A robot vacuum rests in front on a small caster that swivels freely. We need the upright pivot that joins the caster's plastic cup to the chassis.

Heights are from the chassis face above the cup, 31 mm over the floor.

- Cup: bore of 3.94 mm from -5 to -0.1 mm; the stem must stay fast in it. Below -5 mm the bore widens to 7.4 mm.
- The caster's tyre passes at -6.8 mm.
- Chassis: bore tapering from 4.26 mm at 0 to 4.12 mm at +7.5 mm, where its boss ends. The stem turns here, greased.
- A circuit board lies at +12 mm.
- Retained above the boss by a DIN 6799 clip, size 3.2, 0.6 mm thick, put on from the side.
- Load: 7 N of weight, 8 mm off the axis, and up to 10 N of push at floor level.
- Damp dust. 50,000 a year.

Bending at the chassis face sets the strength: 10 N x 31 mm + 7 N x 8 mm = 366 N mm. On a 3.98 mm shank that is 59 MPa, easy for low-carbon steel.

The 3.98 mm diameter does two jobs. It presses into the 3.94 mm bore of the cup and turns with at least 0.14 mm of play in the chassis.

A flat head, 7 mm across and 1.2 mm thick, bears on the cup's shoulder, so the cup can't slide off downward even if the press fit loosens. It ends at -6.2 mm, clear of the tyre.

The clip groove starts at +7.7 mm, 0.2 mm above the boss, so the caster swivels without being clamped. It is 0.65 mm wide and 3.2 mm in diameter. A chamfered tip leads the stem in.

Cold heading upsets the head from wire and the groove is rolled, so nothing is turned away.

The part in CadQuery (millimetres):

```python
"""Caster stem, head down. Heights here are from the floor: the chassis face, the brief's zero, is at z = 31."""

import cadquery as cq

CLIP_GROOVE = (3.2, 0.65)
CASTER_TOP = 28
CASTER_BOSS_Z = 38.5
STEM_D = 4

r, groove, (neck, wide) = STEM_D / 2 - 0.01, CASTER_BOSS_Z + 0.2, CLIP_GROOVE

# A profile of (radius, height) revolved about an upright axis.
result = (
    cq.Workplane("XZ")
    .polyline([
        (0, CASTER_TOP - 3.2),
        (3.5, CASTER_TOP - 3.2),
        (3.5, CASTER_TOP - 2),
        (r, CASTER_TOP - 2),
        (r, groove),
        (neck / 2, groove),
        (neck / 2, groove + wide),
        (r, groove + wide),
        (r, groove + 1.7),
        (r - 0.4, groove + 2.1),
        (0, groove + 2.1),
    ])
    .close()
    .revolve(360, (0, 0, 0), (0, 1, 0))
)
```
